Needed: the short upright pipe that takes water from a robot's horizontal feed pipe up to its cannon.

The datum is the point where the two pipe axes cross at right angles.

- The feed pipe is stainless, 88.9 mm outside and 82.9 mm inside. Its end is cut at 45° through the datum, ready for the upright pipe.
- Above, a stainless flange has a recess 89.3 mm wide. It opens 55 mm above the datum and ends at a step 59 mm above it. The bore beyond is 80 mm.
- Water: 10 bar, up to 40 L/s, sometimes with foam agent.
- Brackets on the flange carry the cannon's recoil.
- Both joints are permanent and watertight.
- 200 robots a year, one pipe in each.

With only 59 mm from the crossing to the flange's step, the corner has to be a mitre. I saw the piece from DN80 pipe in 304, 88.9 × 3 mm. It matches the feed pipe inside and out, so the welded mitre has no step in the water, and it resists water and foam agent without a coating.

One end is square and enters the flange's recess by 4 mm. The other is cut at 45°. The length is 59 mm on the axis, about 103 mm on the long side and 15 mm on the short side, which faces the feed pipe.

Pressure asks little of the straight wall: 1 MPa × 41.5/3 = 14 MPa. The mitre bears far more, because its corner bends the wall. By the piping rule for a single 45° mitre, with the mean radius of 43 mm, it is 1 MPa × 43/3 × (1 + 1.25 × √(43/3)) = 82 MPa. Seam-welded 304 may bear about 110 MPa, so 3 mm is enough, but with no great surplus. It also gives enough metal for a sound butt weld. On the short side the flange leaves only 10.5 mm above the feed pipe and overhangs the seam by 38 mm, which is too tight for a torch from outside. So the flange is welded on first, and that part of the mitre is then welded from inside, through the flange's 80 mm bore. At 40 L/s the water moves at 7.4 m/s. The sharp corner costs more pressure than a smooth bend would, which I accept for the height.

The model, in CadQuery:

```python
"""Standpipe. The origin is the centre of the square upper end, 59 mm above the datum; x points down, and +y toward the feed pipe."""

import cadquery as cq

PIPE_D, PIPE_WALL, PIPE_Z = 88.9, 3, 395
SLEW_Z = 472
DECK_FLANGE_T = 22
STANDPIPE_L = SLEW_Z - DECK_FLANGE_T + 4 - PIPE_Z
length = STANDPIPE_L

mitre = (
    cq.Workplane("XY", origin=(length, 0, 0))
    .polyline([(2 * PIPE_D, -2 * PIPE_D), (2 * PIPE_D, 2 * PIPE_D), (-2 * PIPE_D, 2 * PIPE_D)])
    .close()
    .extrude(PIPE_D, both=True)
)

piece = (
    cq.Workplane("YZ")
    .circle(PIPE_D / 2)
    .circle(PIPE_D / 2 - PIPE_WALL)
    .extrude(length + PIPE_D)
    .cut(mitre)
)

result = piece
```
